- The rod-end head of a hydropneumatic cylinder that balances a robot arm; it joins the cylinder to its gas accumulators.
- Datum: the face under the gland's flange, on the cylinder axis, measuring back toward the barrel, mm.
- Gland: 84 diameter, reaching 33 back; flange 132 across, eight M8 on a 114 circle. Rod 40.
- Barrel: 100 outside, 80 bore, ending 48 back. It is joined permanently and must be oil-tight.
- Two accumulators, 164 across, port M22 × 1.5, lying back alongside the barrel.
- Gauge, filling valve, bleed valve and relief valve, all M18 × 1.5. Bleed valve and relief valve belong at opposite ends of the oil passage.
- Pressure up to 330 bar.
- 1,500 a year.

S355 welds well, which the barrel joint needs, so the head is milled from a block of it. It is 80 mm long: a 136 mm round middle for the gland, with arms 70 mm thick reaching 176 mm to each side.

The accumulator ports stand 138 mm off the axis. That leaves 138 − 82 − 50 = 6 mm between accumulator and barrel.

One 12 mm gallery, drilled from both ends 40 mm behind the face, meets the bore in the gap between the gland's nose and the barrel's end. It feeds the accumulators, gauge and filling valve through 8 mm holes, and its two ends take the bleed and relief valves.

At 330 bar the oil pushes the gland out with 33 × 4,285 mm² = 141 kN, or 17.7 kN on each M8 screw. Their threads are 20 mm deep. The barrel sits 32 mm deep in its own bore, which lines it up for welding.

CAD program (CadQuery, mm):

```python
"""Manifold. z runs along the cylinder's axis from barrel to gland; the face under the gland's flange is at z = 545."""

import math
import cadquery as cq

LEAD = 0.5  # lead-in chamfer
EDGE_BREAK = 0.35  # chamfer round the two end faces
PITCH = {8: 1.25, 18: 1.5, 22: 1.5}
BARREL_D = 100
MANIFOLD_Z = 465
BARREL_END = 497
GALLERY_Z = 505
GLAND_Z = 545
GLAND_D = 84
ACCUMULATOR_OFFSET = 138
MANIFOLD_REACH = 176
MANIFOLD_W = 70
PORT_OFFSET = 105


def drill_point(d):
    """Carbide drills have a 140 degree point."""
    return d / 2 * math.tan(math.radians(20))


def tapped(places, thread, depth):
    r = thread / 2
    core = r - PITCH[thread] / 2
    deep = depth + 3 * PITCH[thread]
    tool = (
        cq.Workplane("XZ")
        .polyline([(0, -deep - drill_point(2 * core)), (core, -deep), (core, -depth), (r, -depth), (r, 1), (0, 1)])
        .close()
        .revolve(360, (0, 0), (0, 1))
        .val()
    )
    return places.eachpoint(lambda at: tool.moved(at), useLocalCoordinates=True)


GLAND_SCREWS = cq.Workplane("XY", origin=(0, 0, GLAND_Z)).polarArray(57, 22.5, 360, 8)
ACCUMULATOR_PORTS = cq.Workplane(cq.Plane((0, 0, MANIFOLD_Z), (1, 0, 0), (0, 0, -1))).pushPoints(
    [(0, -ACCUMULATOR_OFFSET), (0, ACCUMULATOR_OFFSET)]
)
GALLERY_ENDS = [
    cq.Workplane("XZ", origin=(0, -MANIFOLD_REACH, GALLERY_Z)),
    cq.Workplane("ZX", origin=(0, MANIFOLD_REACH, GALLERY_Z)),
]
# gauge port and filling port
SIDE_PORTS = cq.Workplane("YZ", origin=(MANIFOLD_W / 2, 0, GALLERY_Z)).pushPoints(
    [(-PORT_OFFSET, 0), (PORT_OFFSET, 0)]
)

height = GLAND_Z - MANIFOLD_Z
body = (
    cq.Workplane("XY", origin=(0, 0, MANIFOLD_Z))
    .circle(68)
    .extrude(height)
    .union(cq.Workplane("XY", origin=(0, 0, MANIFOLD_Z)).rect(MANIFOLD_W, 2 * MANIFOLD_REACH).extrude(height))
    .edges("|Z")
    .filter(lambda e: abs(abs(e.Center().x) - MANIFOLD_W / 2) < 0.01)
    .fillet(16)
    .faces("|Z")
    .edges()
    .chamfer(EDGE_BREAK)
)

# barrel and gland bores, each with a lead-in at its mouth
barrel_r, gland_r, lead = (BARREL_D + 0.1) / 2, GLAND_D / 2, 2 * LEAD
bores = (
    cq.Workplane("XZ")
    .polyline([
        (0, MANIFOLD_Z - lead),
        (barrel_r + 2 * lead, MANIFOLD_Z - lead),
        (barrel_r, MANIFOLD_Z + lead),
        (barrel_r, BARREL_END),
        (gland_r, BARREL_END),
        (gland_r, GLAND_Z - lead),
        (gland_r + 2 * lead, GLAND_Z + lead),
        (0, GLAND_Z + lead),
    ])
    .close()
    .revolve(360, (0, 0), (0, 1))
)

# drilled passages: the gallery, and the ports' holes that run into it
gallery = cq.Workplane("XZ", origin=(0, 0, GALLERY_Z)).circle(12 / 2).extrude(MANIFOLD_REACH, both=True)
accumulator_holes = (
    cq.Workplane("XY", origin=(0, 0, MANIFOLD_Z))
    .pushPoints([(0, -ACCUMULATOR_OFFSET), (0, ACCUMULATOR_OFFSET)])
    .circle(8 / 2)
    .extrude(GALLERY_Z - MANIFOLD_Z)
)
side_holes = (
    cq.Workplane("YZ", origin=(0, 0, GALLERY_Z))
    .pushPoints([(-PORT_OFFSET, 0), (PORT_OFFSET, 0)])
    .circle(8 / 2)
    .extrude(MANIFOLD_W / 2)
)

body = body.cut(bores).cut(gallery).cut(accumulator_holes).cut(side_holes)

body = body.cut(tapped(GLAND_SCREWS, 8, 20)).cut(tapped(ACCUMULATOR_PORTS, 22, 17))
for end in GALLERY_ENDS:
    body = body.cut(tapped(end, 18, 14))
body = body.cut(tapped(SIDE_PORTS, 18, 14))

result = body
```
